- Holds the operating buttons and sockets of a mobile robot, set back so that nothing catches on passing objects.
- It sits behind a 262 × 58 mm window, corner radius 3, in a 1.5 mm steel skin. The skin's visible face must stay free of screws.
- Six fittings, each for a 22.3 mm hole, left to right with front diameter and height:
  - video socket 36 × 14
  - charge socket 38 × 15
  - off button 28 × 13
  - on button 28 × 11
  - two USB sockets, 34 × 15 with their caps
- Each fitting has a nut 27 mm across flats behind the panel and reaches 40 mm back.
- Loads: a 50 N push on a button, and plugs pulled out by hand.
- Dry rooms, 50 panels a year.

No fitting may stand proud of the skin, and the tallest is 15 mm. A tray 14 mm deep behind a 1.5 mm skin puts the mounting face 15.5 mm back, which hides them all.

The tray is printed in black PA12 powder. At 50 a year a mould would not pay, and the nylon needs no paint.

An 8 mm lip, 2 mm thick, runs round the tray and is glued to the back of the skin, so no screw shows. It offers about 5400 mm² of bond; a 50 N pull is 0.01 MPa.

The tray's walls and floor are 3.5 mm, which the fittings' nuts clamp. Six 22.3 mm holes lie in one row. The closest pair, for the USB sockets, is 36 mm apart: that leaves 2 mm between the caps and room for the nuts' 31 mm corners.

The part in CadQuery (millimetres):

```python
"""Button panel."""

import cadquery as cq

PANEL_W = 262
PANEL_H = 58
PANEL_DEPTH = 14
PANEL_PARTS = {"Video port": (-98,), "Charge socket": (-52,), "Off button": (-4,), "On button": (38,), "USB port": (77, 113)}
PANEL_HOLE = 22.3  # IEC 60947-5-1
CUP_WALL = 3.5


def block(width, height, depth, r):
    """A block down from z = 0, its upright edges rounded by r."""
    return (
        cq.Workplane("XY", origin=(0, 0, -depth))
        .box(width, height, depth, centered=(True, True, False))
        .edges("|Z")
        .fillet(r)
    )


def recess(width, height, depth):
    """A flanged tray behind a window; z = 0 is the back of the skin."""
    flange = block(width + 2 * 8, height + 2 * 8, 2, 4)
    cup = block(width + 2 * CUP_WALL, height + 2 * CUP_WALL, depth + CUP_WALL, 3 + CUP_WALL)
    return flange.union(cup).cut(block(width, height, depth, 3))


holes = (
    cq.Workplane("XY", origin=(0, 0, -PANEL_DEPTH))
    .pushPoints([(x, 0) for xs in PANEL_PARTS.values() for x in xs])
    .circle(PANEL_HOLE / 2)
    .extrude(-CUP_WALL)
)

result = recess(PANEL_W, PANEL_H, PANEL_DEPTH).cut(holes)
```
